This part is the deck of a 1U rack tray. It spans between two side brackets and carries four sliding plates.

Datum: x from the rack's middle, y rearward from the posts' front face, z up from the brackets' feet; mm.

- Rest on the feet, with three spot welds to each, 22 apart: x ±200.9 to ±220.9, y 18 to 76; behind y 40 they reach out only to ±216.4. Bracket walls rise at x ±221.9 from y 18 to 40, with a 1 mm inside radius at the foot. Ahead of y 18 they leave z below 7.4 free.
- Stay within the 450 opening and above z −9.1.
- Plates slide in from the front on runners and stop at y 0. Each has a 3 mm pin, projecting 4.5, and an M3 screw, projecting 2.9. Both lie 6.8 below the runners, at −9.5 and +4 from the plate's middle.
- Locking positions: 18.5 either side of centre, then every 37, across the width.
- Load 28 N, spread; sag under 1 mm.
- Indoors, black. 3,000 a year.

The span is about 442 mm, and a flat 1.9 mm sheet 80 mm deep would sag over 3 mm under 28 N. Folding the front and rear edges down raises its second moment of area about twentyfold and brings the sag to about 0.2 mm. The front fold is also the lip that the plates lock to.

DC01 steel at 1.9 mm gives the M3 screw about 3.5 threads behind a small lead-in. At 3,000 a year the blank is punched on a turret, folded on a brake, tapped and spot-welded to the brackets' feet. Only then is it powder coated, with the tapped holes plugged: the coat would insulate the welds and choke an M3 thread.

The lip is 448 mm wide. Behind it the deck narrows to 441.7 mm, to sit between the walls' foot radii. Twelve pairs of holes follow the 37 mm steps; the plain ones are 4 mm, so the pin has 0.5 mm of play. The holes come within 1.9 mm of the bend, so a 9 mm slot in the fold above each keeps it round. A 0.4 mm bead along the deck is pressed downward, clear of the runners.

The model, in FreeCAD:

```python
"""Frame.

y = 0 lies 1.9 in front of the posts' front face, z = 0 lies 9.1 below the top of the brackets' feet.
"""

import math

import FreeCAD as App
import Part
from FreeCAD import Vector

T, BEND_R = 1.9, 1  # frame and brackets, 14 gauge
THREAD = 3
DECK_Z, DECK_BACK = 11, 82
LIP_W, LIP_BOTTOM, NOTCH_FRONT, EDGE_R = 448, 0.3, 12, 2
FLANGE_BOTTOM = 1  # the rear edge is folded down against sag
BEAD_Y, BEAD_L, BEAD_W, BEAD_H = 16, 432, 2.3, 0.4
PAIRS, PITCH, HOLE_Z, PLAIN_D = 12, 37, 4.2, 4
PLAIN_X, THREAD_X = -9.5, 4  # the middles of the plain row and the tapped row
LEAD_IN = 3.3  # countersink of the tapped holes
FOLD_SLOT_L = 9
BODY_W = 447.5  # EIA-310: walls and their folds pass the 450 between the posts
WALL_X = BODY_W / 2 - T
DECK_W = 2 * (WALL_X - BEND_R)
FOLD_AXIS = (2 * T + BEND_R, DECK_Z - T - BEND_R)
OUTER_R = BEND_R + T
REAR_AXIS = (DECK_BACK - OUTER_R, FOLD_AXIS[1])


def row(centre, count, pitch):
    return [centre + (i - (count - 1) / 2) * pitch for i in range(count)]


def line(start, end):
    return Part.LineSegment(Vector(-LIP_W / 2, *start), Vector(-LIP_W / 2, *end)).toShape()


def bend(axis, radius, side):
    """Quarter circle from the top of the axis to its front (side -1) or rear (side 1)."""
    points = [
        Vector(-LIP_W / 2, axis[0] + side * radius * math.sin(a), axis[1] + radius * math.cos(a))
        for a in (0, math.pi / 4, math.pi / 2)
    ]
    return Part.Arc(*points).toShape()


# Rear flange, deck and lip
profile = Part.Wire([
    line((DECK_BACK, FLANGE_BOTTOM), (DECK_BACK, REAR_AXIS[1])),
    bend(REAR_AXIS, OUTER_R, 1),
    line((REAR_AXIS[0], DECK_Z), (FOLD_AXIS[0], DECK_Z)),
    bend(FOLD_AXIS, OUTER_R, -1),
    line((T, FOLD_AXIS[1]), (T, LIP_BOTTOM)),
    line((T, LIP_BOTTOM), (2 * T, LIP_BOTTOM)),
    line((2 * T, LIP_BOTTOM), (2 * T, FOLD_AXIS[1])),
    bend(FOLD_AXIS, BEND_R, -1),
    line((FOLD_AXIS[0], DECK_Z - T), (REAR_AXIS[0], DECK_Z - T)),
    bend(REAR_AXIS, BEND_R, 1),
    line((DECK_BACK - T, REAR_AXIS[1]), (DECK_BACK - T, FLANGE_BOTTOM)),
    line((DECK_BACK - T, FLANGE_BOTTOM), (DECK_BACK, FLANGE_BOTTOM)),
])
frame = Part.Face(profile).extrude(Vector(LIP_W, 0, 0))
notch_w = LIP_W - DECK_W
notches = [
    Part.makeBox(notch_w, DECK_BACK, DECK_Z, Vector(x - notch_w / 2, NOTCH_FRONT, 0))
    for x in (-LIP_W / 2, LIP_W / 2)
]
frame = frame.cut(notches)
# Lower corners of the rear flange
corners = [
    e for e in frame.Edges
    if abs(e.CenterOfMass.z - FLANGE_BOTTOM) < 1e-3 and e.Length < 2 * T
]
frame = frame.makeFillet(EDGE_R, corners)


def bead(z):
    length, width = BEAD_L + 2 * BEAD_H, BEAD_W + 2 * BEAD_H
    block = Part.makeBox(
        length, width, 2 * BEAD_H, Vector(-length / 2, BEAD_Y - width / 2, z - BEAD_H)
    )
    return block.makeChamfer(BEAD_H, [e for e in block.Edges if e.CenterOfMass.z < z - BEAD_H / 2])


# Bead, pressed downward so that the plates slide over it
frame = frame.fuse(bead(DECK_Z - T)).cut(bead(DECK_Z))

# Pairs of holes in the lip, each under a relief slot as wide as the fold
plain, tapped = row(PLAIN_X, PAIRS, PITCH), row(THREAD_X, PAIRS, PITCH)
BACKWARD = Vector(0, 1, 0)
frame = frame.cut([
    Part.makeCylinder(PLAIN_D / 2, T, Vector(x, T, HOLE_Z), BACKWARD) for x in plain
])
frame = frame.cut([
    Part.makeCylinder(THREAD / 2, T, Vector(x, T, HOLE_Z), BACKWARD).fuse(
        Part.makeCone(LEAD_IN / 2, 0, LEAD_IN / 2, Vector(x, T, HOLE_Z), BACKWARD)
    )
    for x in tapped
])
slots = [
    Part.makeBox(
        FOLD_SLOT_L, 2 * T, 2 * T,
        Vector(x - FOLD_SLOT_L / 2, FOLD_AXIS[0] - 2 * T, FOLD_AXIS[1]),
    )
    for x in plain + tapped
]
frame = frame.cut(slots)

result = frame.removeSplitter()
Part.show(result)
```
